A micro servo that turns 180° must push a flat rack at least 70 mm, to drive a domino out of a stack. This gear sits on the servo's double-arm horn and meshes with the rack, which is 3 mm thick, of module 2 and with a 20° pressure angle. At the pitch line the rack's gaps are 0.15 mm wider than half the pitch, which gives half of the pair's backlash. The horn has a 7 mm hub that stands 1.5 mm above its arms, and an M2 hole 12 mm to each side of the axis. The servo can be set at whatever distance from the rack suits the gear, but the corner of a wall stands 29 mm from its axis. Pushing takes 1.5 N at the rack. The servo gives 0.06 N m running and 0.17 N m stalled. The drive runs dry, indoors, for a few hundred strokes a day at most; one gear a year.

Stroke sets the size. Half a turn must give 70 mm, so the pitch radius has to be at least 70 / π = 22.3 mm. With module 2, 24 teeth give 24 mm and a stroke of 75 mm. The tips reach 26 mm, 3 mm short of the wall.

At that radius the servo pushes with 0.06 / 0.024 = 2.5 N, against 1.5 N needed. Stalled, it gives 7.1 N, which bends a tooth root to about 7.1 / (3 × 2 × 0.34) = 3.5 N/mm². MDF stands several times that, so the gear can be laser-cut from 3 mm sheet, level with the rack.

The teeth are involute, thinned for 0.3 mm of backlash in the pair. A 7.2 mm bore centres the gear on the horn's hub, and two 2.2 mm holes take the screws that carry the torque.

CAD program (build123d, mm):

```python
"""Pinion."""

from math import acos, cos, pi, radians, sin, tan
from build123d import *

T = 3  # MDF sheet
SLIDING = 0.2  # on the diameter, between bore and hub
M2_HOLE = 2.2
MODULE, TEETH, PRESSURE, BACKLASH = 2, 24, 20, 0.3
PITCH, PITCH_R = pi * MODULE, MODULE * TEETH / 2
HORN_HUB = 7
HORN_HOLES = 24


def holes(points, d):
    with Locations(*points):
        Circle(d / 2, mode=Mode.SUBTRACT)


base, root, tip = PITCH_R * cos(radians(PRESSURE)), PITCH_R - 1.25 * MODULE, PITCH_R + MODULE

def flank(r, side):
    """The point of the involute at radius r, on a tooth that points along x."""
    involute = lambda a: tan(a) - a
    half = (PITCH - BACKLASH) / 4 / PITCH_R + involute(radians(PRESSURE)) - involute(acos(min(base / r, 1)))
    return r * cos(half), side * r * sin(half)

with BuildSketch() as tooth:
    with BuildLine():
        for side in (-1, 1):
            Polyline((0, 0), flank(base, side))
            ThreePointArc(flank(base, side), flank(PITCH_R, side), flank(tip, side))
        ThreePointArc(flank(tip, -1), (tip, 0), flank(tip, 1))
    make_face()
with BuildPart() as pinion:
    with BuildSketch():
        Circle(root)
        with PolarLocations(0, TEETH):
            add(tooth.sketch)
        holes([(0, 0)], HORN_HUB + SLIDING)  # centres on the horn's hub
        holes([(-HORN_HOLES / 2, 0), (HORN_HOLES / 2, 0)], M2_HOLE)
    extrude(amount=T)

result = pinion.part
```
